Just above a submerged arc, a flux pipe and a seam sensor must be held in line with the contact tube that feeds the wire. All three stand upright: the tube is 20 mm in diameter, the pipe, also 20 mm, is 57 mm ahead of it, and the sensor, 24 mm, is 105 mm ahead. Each must slide up or down to be set, and then stay put with a spanner's turn from one side. The tube is at 44 V while the sensor's finger touches the earthed work; the nozzle's tip is about 100 mm below, and the sensor weighs 0.6 kg. The yearly need is twelve.

A metal clamp would join the live tube to the sensor, and through its finger to the work. So the clamp itself has to insulate, and I mill it from phenolic laminate 20 mm thick. That stands warmth better than common plastics, but its temperature above a long weld is still to be measured.

It is one straight block, 48 mm wide, with three bores that are 0.1 mm larger than what they hold. An M6 set screw from the same side locks each of them. The width leaves 14 mm beside the tube and the pipe and 12 mm beside the sensor, so a 12 mm screw has thread along its whole length and never stands out.

At the ends, 10 mm of material remain behind the tube and 12 mm beyond the sensor. The block's corners are rounded to 8 mm.

The model, in build123d:

```python
"""Nose clamp. About the contact tube; carries flux pipe and sensor along +y."""

from build123d import *

def both(size):
    return (-size, size)


WIRE_Z = 35
TORCH_D = 20
FLUX_D = 20
NOSE_W = 48
NOSE_T = 20
FLUX_Z = 92
FINGER_Z = 140


def holes(d, points, face=Plane.XY, depth=None):
    """Through holes, or holes of that depth from the face."""
    with Locations(*[face.location * Pos(*point) for point in points]):
        Hole(d / 2, depth)


def span(xs, ys, radius=0, mode=Mode.ADD):
    with Locations((sum(xs) / 2, sum(ys) / 2)):
        if radius:
            RectangleRounded(abs(xs[1] - xs[0]), abs(ys[1] - ys[0]), radius, mode=mode)
        else:
            Rectangle(abs(xs[1] - xs[0]), abs(ys[1] - ys[0]), mode=mode)


def plate(xs, ys, t, radius=0):
    """A rectangular blank on z = 0."""
    with BuildPart() as blank:
        with BuildSketch():
            span(xs, ys, radius)
        extrude(amount=t)
    return blank.part


def right(x):
    """y, z; the normal is +x."""
    return Plane.YZ.offset(x)


def nose_bores():
    return ((0, TORCH_D), (FLUX_Z - WIRE_Z, FLUX_D), (FINGER_Z - WIRE_Z, 24))


with BuildPart() as clamp:
    add(plate(both(NOSE_W / 2), (-20, FINGER_Z - WIRE_Z + 24), NOSE_T, 8))
    for y, d in nose_bores():
        holes(d + 0.1, [(0, y)])
        holes(6, [(y, NOSE_T / 2)], right(NOSE_W / 2), NOSE_W / 2)

result = clamp.part
```
